- Carries a sliding guide for a welding hose under a robot's forearm.
- Datum: the forearm's axis, and the middle plane of a clamp fixed round it.
- The forearm is 60 mm across, the clamp ring 76 mm.
- The clamp has a pair of ears, 18 mm wide along the arm and 20 mm thick together, reaching 53 mm from the axis. One M5 screw crosses them, 46 mm from the axis; this piece is held by that screw alone and mustn't turn on it.
- Guide: a two-part block to DIN 3015-1, 30 × 42 × 33 mm, with two M6 screws 26 mm apart. It sits 56 mm along the arm from the datum, at 35° to the arm, as close to the forearm as possible.
- If the hose snags it pulls with up to 100 N.
- 200 a year.

One screw can't stop rotation, so the holder grips the ears by shape. An 18.2 mm wide channel, 20 mm deep, straddles them, and the M5 screw only pulls the holder on. The solid floor under its head is 16 mm thick.

From this block a 6 mm plate runs along the arm. Its inner face is 31.5 mm from the axis, which leaves 1.5 mm to the forearm and keeps the hose close. The block itself stands 2.5 mm clear of the clamp ring.

Two M6 threads in the plate take the guide, turned 35° to follow the hose. Six millimetres gives one diameter of thread. A 100 N pull square to the plate, 31 mm from its root, gives 100 × 31 / 216 = 14 MPa.

The side profile is constant over the 36 mm width, so at this volume it is milled from 6061 plate, with the channel cut from one side. It is then tumbled and anodised.

CAD program (CadQuery, mm):

```python
"""Hose holder. z runs across the arm from the side under the screw's head; the forearm's axis lies at y = 0, z = 26."""

import cadquery as cq

HOSE_CLAMP_W = 18
HOSE_CLAMP_R = 38
HOSE_SCREW_R = 46
HOSE_HOLDER_T, HOSE_HOLDER_L, HOSE_PLATE, HOSE_JAW_X = 36, 92, (31.5, 37.5), 56
HOSE_CHANNEL = (HOSE_CLAMP_W + 0.2, 20)
HOSE_SKEW = 35
JAW_PITCH = 26
CLEARANCE = {2.5: 2.9, 3: 3.4, 4: 4.5, 5: 5.5, 6: 6.6, 8: 9, 12: 13}


def hose_holder_body():
    """x along the forearm from the clamp, y away from the tube's axis; the third number on a point rounds it."""
    (near, far), top = HOSE_PLATE, HOSE_CLAMP_R + 2.5
    points = [
        (-15, top, 2),
        (11, top, 6),
        (17, near, 3),
        (HOSE_HOLDER_L, near, 2),
        (HOSE_HOLDER_L, far, 2),
        (25, far, 6),
        (14, top + 12, 4),
        (-15, top + 12, 3),
    ]
    body = cq.Workplane("XY").polyline([p[:2] for p in points]).close().extrude(HOSE_HOLDER_T)
    for x, y, radius in points:
        corner = cq.selectors.NearestToPointSelector((x, y, HOSE_HOLDER_T / 2))
        body = body.edges("|Z").edges(corner).fillet(radius)
    return body


# the channel straddles the clamp's ear, so that the holder can't turn
screw_at = (0, HOSE_SCREW_R, HOSE_HOLDER_T)
channel = cq.Workplane("XY", origin=screw_at).rect(HOSE_CHANNEL[0], HOSE_CLAMP_R).extrude(-HOSE_CHANNEL[1])
screw_hole = cq.Workplane("XY", origin=screw_at).circle(CLEARANCE[5] / 2).extrude(-HOSE_HOLDER_T)

# On the face that a pair of jaws stands on.
jaw_face = cq.Plane(
    origin=(HOSE_JAW_X, HOSE_PLATE[1], HOSE_HOLDER_T / 2), xDir=(-1, 0, 0), normal=(0, 1, 0)
)
jaw_holes = (
    cq.Workplane(jaw_face)
    .polarArray(JAW_PITCH / 2, 90 - HOSE_SKEW, 360, 2)
    .circle(6 / 2)
    .extrude(HOSE_PLATE[0] - HOSE_PLATE[1])
)

result = hose_holder_body().cut(channel).cut(screw_hole).cut(jaw_holes)
```
